- Clamps the lead of a car charger so that a pull of 100 N on it never reaches a terminal. One sits in the wall box and one in the connector's grip: 100,000 a year.
- Datum: the lead's axis, along y; z away from the saddle.
- The lead is 14.8 mm thick, with a tough, slightly soft sheath.
- Below it lies a saddle: a rib about 3 mm wide, hollowed to the lead's radius.
- Two bosses beside the lead, at x ±11.5, end at z 0. They are 6.4 mm across, with holes 2.5 mm wide at the mouth.
- Room in the grip: a cylinder of 17 mm radius round the lead, 14 mm long.
- It is fitted from +z, with the lead already in place.
- Sheath thickness varies; the grip must stay firm over the years.

At a friction of 0.3 on two sides, holding 100 N takes 100/(2 x 0.3) = 170 N of squeeze, or 85 N on each boss. A screwed bar gives that.

- **Material:** glass-filled PA6 V0, injection moulded, because the bar must stay stiff under steady load.
- **Arch:** 4 mm thick over the lead and 12 mm wide. At mid-span 85 x 11.5/32 = 31 MPa.
- **Tooth:** 3.5 mm wide, opposite the saddle's rib. It stands 1.5 mm into the sheath, so the lead is held by shape as well as by friction.
- **Ears:** 4 mm thick, with 3.2 mm holes and flat seats for the screw heads. They stop 1.5 mm above the bosses, which leaves travel to tighten on a thinner sheath.
- **Size:** 30 mm long with rounded corners, to fit inside the grip.

The part in build123d (millimetres):

```python
"""Cable clamp."""

from math import radians, tan
from build123d import *

DRAFT = 0.6
SLOPE = tan(radians(DRAFT))
SMALL = 2.9
LEAD_D = 14.8
CLAMP_L, CLAMP_W, CLAMP_T, CLAMP_GAP, CLAMP_BITE, CLAMP_TOOTH = 30, 12, 4, 1.5, 1.5, 3.5
CLAMP_SCREWS = [(s * 11.5, 0) for s in (-1, 1)]
UP = (Align.CENTER, Align.CENTER, Align.MIN)


def peg(spots, d, root, tip, mode=Mode.ADD):
    """Drafted pins or holes along z, d across at the tip."""
    radii = [d / 2 + abs(tip - root) * SLOPE, d / 2]
    with Locations(*[(x, y, min(root, tip)) for x, y in spots]):
        Cone(*(radii if root < tip else radii[::-1]), abs(tip - root), align=UP, mode=mode)


def bore(spots, d, z0, z1):
    with Locations(*[(x, y, min(z0, z1)) for x, y in spots]):
        Cylinder(d / 2, abs(z1 - z0), align=UP, mode=Mode.SUBTRACT)


def drafted(outline, root, tip, mode=Mode.ADD, draft=DRAFT):
    """The outline, laid at z = root and narrowing toward z = tip."""
    solid = Solid.extrude_taper(outline.face(), (0, 0, abs(tip - root)), draft)
    add((solid if tip > root else solid.mirror(Plane.XY)).moved(Pos(Z=root)), mode=mode)


def oblong(w, h, r, x=0, y=0):
    with BuildSketch() as s, Locations((x, y)):
        RectangleRounded(w, h, r)
    return s.sketch


top = CLAMP_GAP + CLAMP_T
with BuildPart() as p:
    extrude(oblong(CLAMP_L, CLAMP_W, 3.5), top)
    Cylinder(LEAD_D / 2 + CLAMP_T, CLAMP_W, rotation=(90, 0, 0))
    with Locations((0, 0, -CLAMP_BITE)):
        Cylinder(LEAD_D / 2, CLAMP_W, rotation=(90, 0, 0), mode=Mode.SUBTRACT)
    with GridLocations(0, CLAMP_W + CLAMP_TOOTH, 1, 2):
        Cylinder(LEAD_D / 2, CLAMP_W, rotation=(90, 0, 0), mode=Mode.SUBTRACT)
    drafted(oblong(CLAMP_L, CLAMP_W, 3.5), CLAMP_GAP, LEAD_D, Mode.INTERSECT)
    peg(CLAMP_SCREWS, 6, LEAD_D, top, Mode.SUBTRACT)
    bore(CLAMP_SCREWS, SMALL + 0.3, 0, top)

result = p.part
```
